We need 1,000 hatches a year for the top of a small flying wing; each covers the battery, payload and boards, lifts off by hand without tools, and lets cooling air in at up to 35 °C. With y from the nose and z from the belly, it drops into an opening 196 mm wide from y = 63 to 274, with 24 mm corners and walls flaring 1.5° upward, and rests on a flat ledge at z = 42 that holds 8 × 3 mm magnets at x = ±86, y = 112 and x = ±85, y = 254; its top continues the body's curved skin, which peaks near z = 89. The payload below reaches z = 61 and the battery leads z = 71, suction at 140 km/h pulls up with about 38 N, and at y = 192 a 20 mm wide tab of each side cover ends 94.5 mm from the centreline, where a fingertip must get at it.

The hatch is moulded in bead foam: light, cheap to replace, and able to follow the body's skin. The skin side comes from one mould half, the rim and hollow from the other.

Four magnets in the rim face those in the ledge. At 14 N a pair they hold 56 N, about 1.5 times the suction, and still let go to a pull by hand. The front two lie nearer the hatch's middle and bear about 23 N of the suction, against the 28 N that they hold. The rim stands on the ledge with a 0.4 mm gap all round, and the roof is hollowed to leave roughly 13 to 16 mm of foam over the payload and leads, and less where the inlet's ramp dips.

Air enters through a slot 62 × 12 mm at y = 159. A ramp starting at y = 70 widens and sinks to 9.5 mm ahead of it, so the flow is led down into the slot and no scoop stands up in the air stream. A 26 mm round opening lies further aft.

Each side edge is notched for the cover's tab, with an 11 mm deep dip beside it for the fingertip.

The model, in CadQuery:

```python
"""Hatch."""

import math
import cadquery as cq

ROOT_X, TIP_X = 190, 575
ROOT_NOSE, TIP_NOSE = (106, 29.5), (341, 44)
EDGE_T, BODY_EDGE_T = 3, 4.5  # trailing edges, as thin as bead foam fills
AEROFOIL = [(0, 0, 0), (0.5, 0.85, 0.6), (2, 1.85, 1.2), (5, 3.1, 1.85), (10, 4.3, 2.4), (20, 5.45, 2.85), (30, 5.7, 2.95),
            (45, 5.15, 2.8), (60, 3.85, 2.35), (75, 2.2, 1.65), (90, 0.7, 0.75), (100, 0, 0)]
RIB_POINTS = 22
DRAFT = 1.5
SPLIT_Z = 30  # glue line between the shells
MOTOR_Z = 41
NOSE_BLEND, NOSE_R, TAIL_R = 29, 58, 18
BODY_TAIL = [(-18, 499, MOTOR_Z), (0, 505, MOTOR_Z), (18, 499, MOTOR_Z), (33, 488, 41), (57, 464, 40), (74, 451, 38), (91, 443, 36),
             (115, 437, 34), (140, 435, 33), (165, 436, 32), (200, 440, 31)]
FUSELAGE = [(0, 58, 13, 135, 160), (60, 73, 4, 135, 180), (110, 83, 0, 132, 188), (165, 88, 0, 126, 188), (240, 89, 0, 118, 188),
            (315, 85, 4, 102, 160), (360, 80, 8, 90, 125), (430, 72, 14, 70, 80), (505, 63, 19, 62, 62)]
VAULT = [(52, 58, 6), (63, 66, 6.5), (100, 74, 13), (160, 76, 16), (205, 76, 13), (262, 72, 12), (300, 58, 12), (340, 50, 14), (400, 28, 12), (440, 19, 10)]
SEAT_Z = 42
HATCH, HATCH_R = [(98, 63), (98, 274)], 24
SIDE_X = 133
SIDE_Y = 192
SIDE_W = 57
SIDE_TAB = (10, 20)
FINGER_DIP = (11, 11)
INLET_Y, INLET = 159, (62, 12)
ROUND_Y, ROUND_D = 242, 26
INLET_RAMP = [(70, 7, -0.5), (88, 12, 1.5), (104, 19, 3.5), (120, 26, 5.5), (138, 30, 7.5), (156, 30.5, 9.5)]
MAGNET_D, MAGNET_H = 8, 3  # a pair holds 14 N
HATCH_MAGNETS = [(s * x, y) for s in (1, -1) for x, y in ((86, 112), (85, 254))]
LEAN = math.tan(math.radians(DRAFT))


def curve(rows, at, column=1):
    """A column of a table, read on a smooth curve that doesn't overshoot its rows."""
    xs, ys = [r[0] for r in rows], [r[column] for r in rows]
    rates = [(b - a) / (q - p) for p, q, a, b in zip(xs, xs[1:], ys, ys[1:])]
    slopes = [rates[0], *(2 * p * q / (p + q) if p * q > 0 else 0 for p, q in zip(rates, rates[1:])), rates[-1]]
    k = sum(x <= at for x in xs[1:-1])
    h = xs[k + 1] - xs[k]
    t = (at - xs[k]) / h
    return (1 + 2 * t) * (1 - t) ** 2 * ys[k] + t * (1 - t) ** 2 * h * slopes[k] + t * t * (3 - 2 * t) * ys[k + 1] + t * t * (t - 1) * h * slopes[k + 1]


def steps(first, last, count):
    return [first + (last - first) * k / (count - 1) for k in range(count)]


def evenly(rows, count):
    """The table again, at even steps of its first column."""
    return [(at, *(curve(rows, at, c) for c in range(1, len(rows[0])))) for at in steps(rows[0][0], rows[-1][0], count)]


def along_span(root, tip, x):
    return [a + (b - a) * (abs(x) - ROOT_X) / (TIP_X - ROOT_X) for a, b in zip(root, tip)]


def rounding(distance, radius):
    """0 at an edge, rising on a quarter circle to 1."""
    return math.sqrt(1 - (1 - min(max(distance / radius, 0), 1)) ** 2)


def chord_shares():
    """Stations of a rib, closer together at its ends."""
    return [(1 - math.cos(a)) / 2 for a in steps(0, math.pi, RIB_POINTS)]


def section_height(share, chord, side):
    """The skin above (side 1) or below (-1) the chord line."""
    share = min(max(share, 0), 1)
    table = [(math.sqrt(at / 100), above, below) for at, above, below in AEROFOIL]
    edge = BODY_EDGE_T / 2 * share * rounding((1 - share) * chord, 2 * EDGE_T)
    return side * (curve(table, math.sqrt(share), 1 if side > 0 else 2) * chord / 100 + edge)


def body_chord(x):
    """Nose and tail of the centre body at x: the wing's leading edge, rounded over the middle."""
    apex = along_span(ROOT_NOSE, TIP_NOSE, 0)[0]
    return along_span(ROOT_NOSE, TIP_NOSE, x)[0] - apex * max(1 - abs(x) / NOSE_BLEND, 0) ** 2, curve(BODY_TAIL, abs(x))


def body_z(x, y, side=1):
    """The centre body's skin: the wing section, with the fuselage blended over it."""
    nose, tail = body_chord(x)
    share = min(max((y - nose) / (tail - nose), 0), 1)
    level = BODY_TAIL[-1][2]
    middle = ROOT_NOSE[1] + (level - ROOT_NOSE[1]) * share + (curve(BODY_TAIL, abs(x), 2) - level) * share ** 10
    wing = middle + section_height(share, tail - nose, side)
    height, half_width = (curve(FUSELAGE, y, c) for c in ((1, 3) if side > 0 else (2, 4)))
    shoulder = max(1 - (abs(x) / half_width) ** 3, 0) ** 2.6
    return wing + (height - wing) * shoulder * rounding(y - nose, NOSE_R) * rounding(tail - y, TAIL_R)


def skin_line(points, up):
    """One side of a rib. It leaves the nose, and meets the round tail, square to the chord."""
    first, last = points[1] - points[0], points[-1] - points[-2]
    ways = [up * first.dot(up), up * last.dot(up)]
    return cq.Edge.makeSpline(points, tangents=ways, parameters=list(range(len(points))), scale=False)


def arch(top, foot_z, lean, pitch=0.0):
    """A closed section: a curve through the points, and sides that spread to a flat at foot_z."""
    top = [cq.Vector(p.x, p.y + pitch * (p.z - foot_z), p.z) for p in top]
    feet = [cq.Vector(p.x + s * lean * abs(p.z - foot_z), p.y - pitch * (p.z - foot_z), foot_z) for p, s in ((top[0], -1), (top[-1], 1))]
    return cq.Wire.assembleEdges([
        cq.Edge.makeSpline(top, parameters=list(range(len(top)))),
        cq.Edge.makeLine(top[-1], feet[1]),
        cq.Edge.makeLine(feet[1], feet[0]),
        cq.Edge.makeLine(feet[0], top[0]),
    ])


def pocket(x, y, width, length, floor_z, depth, radius):
    """A drafted pocket on a rounded rectangle. It opens upward."""
    floor = cq.Sketch().rect(width, length).vertices().fillet(radius)
    return cq.Workplane("XY", origin=(x, y, floor_z)).placeSketch(floor).extrude(depth, taper=-DRAFT)


def round_pocket(x, y, diameter, floor_z, depth):
    """A drafted round pocket. It opens upward, or downward if depth is negative."""
    return cq.Solid.makeCone(diameter / 2, diameter / 2 + LEAN * abs(depth), abs(depth),
                             cq.Vector(x, y, floor_z), cq.Vector(0, 0, math.copysign(1, depth)))


def magnet_seats(places):
    """Pockets in the cover's seat face."""
    return [round_pocket(x, y, MAGNET_D + 0.05, SEAT_Z + MAGNET_H, -(MAGNET_H + 1)) for x, y in places]


def ramp(x, rows):
    """A scoop whose floor follows the centre body's upper skin."""
    sections = [arch([cq.Vector(at, y, body_z(at, y) - depth) for at in steps(x - half, x + half, 7)], 110, 0.1) for y, half, depth in evenly(rows, 7)]
    return cq.Solid.makeLoft(sections)


def shallow(x, y, size, depth):
    return ramp(x, [(y + s * size[1] / 2, size[0] / 2, depth) for s in (-1, 1)])


def body_skin():
    """The centre body as one lofted solid, a little wider and longer than it ends."""
    ribs = []
    for x in steps(-ROOT_X - 6, ROOT_X + 6, 45):
        nose, tail = body_chord(x)
        stations = [nose + (tail - nose) * share for share in chord_shares()]
        ribs.append(cq.Wire.assembleEdges([
            skin_line([cq.Vector(x, y, round(body_z(x, y, side), 5)) for y in stations], cq.Vector(0, 0, 1)) for side in (1, -1)
        ]))
    return cq.Solid.makeLoft(ribs)


def vault():
    """The room under the nose deck, hatch, bridge and rear cover."""
    rows, sections = evenly(VAULT, 18), []
    for k, (y, half, foam) in enumerate(rows):
        roof = [cq.Vector(x, y, body_z(x, y) - foam) for x in steps(-half, half, 9)]
        sections.append(arch(roof, SPLIT_Z - 5, LEAN, LEAN * ((k == 0) - (k == len(rows) - 1))))
    return cq.Solid.makeLoft(sections)


def hatch_plug(gap=0.5):
    (half, front), (_, back) = HATCH
    return pocket(0, (front + back) / 2, 2 * (half - gap), back - front - 2 * gap, SEAT_Z, 62, HATCH_R - gap)


def hatch_top_cuts():
    """The air inlet with its ramp, the round opening, and a notch and finger dip for each side cover's tab."""
    notch_x = SIDE_X - SIDE_W / 2 - SIDE_TAB[0]
    cuts = [ramp(0, INLET_RAMP), pocket(0, INLET_Y, *INLET, 62, 35, 4), round_pocket(0, ROUND_Y, ROUND_D - 0.6, 68, 30)]
    for s in (1, -1):
        cuts.append(pocket(s * (notch_x + 6), SIDE_Y, 13.6, SIDE_TAB[1] + 1.6, SEAT_Z - 2, 40, 2))
        cuts.append(shallow(s * (notch_x - FINGER_DIP[0] / 2 + 0.5), SIDE_Y, (FINGER_DIP[0], SIDE_TAB[1] - 3), FINGER_DIP[1]))
    return cuts


def make_hatch():
    hatch = cq.Workplane(obj=body_skin()).intersect(hatch_plug())
    for tool in [vault(), *magnet_seats(HATCH_MAGNETS), *hatch_top_cuts()]:
        hatch = hatch.cut(tool)
    return hatch


result = make_hatch()
```
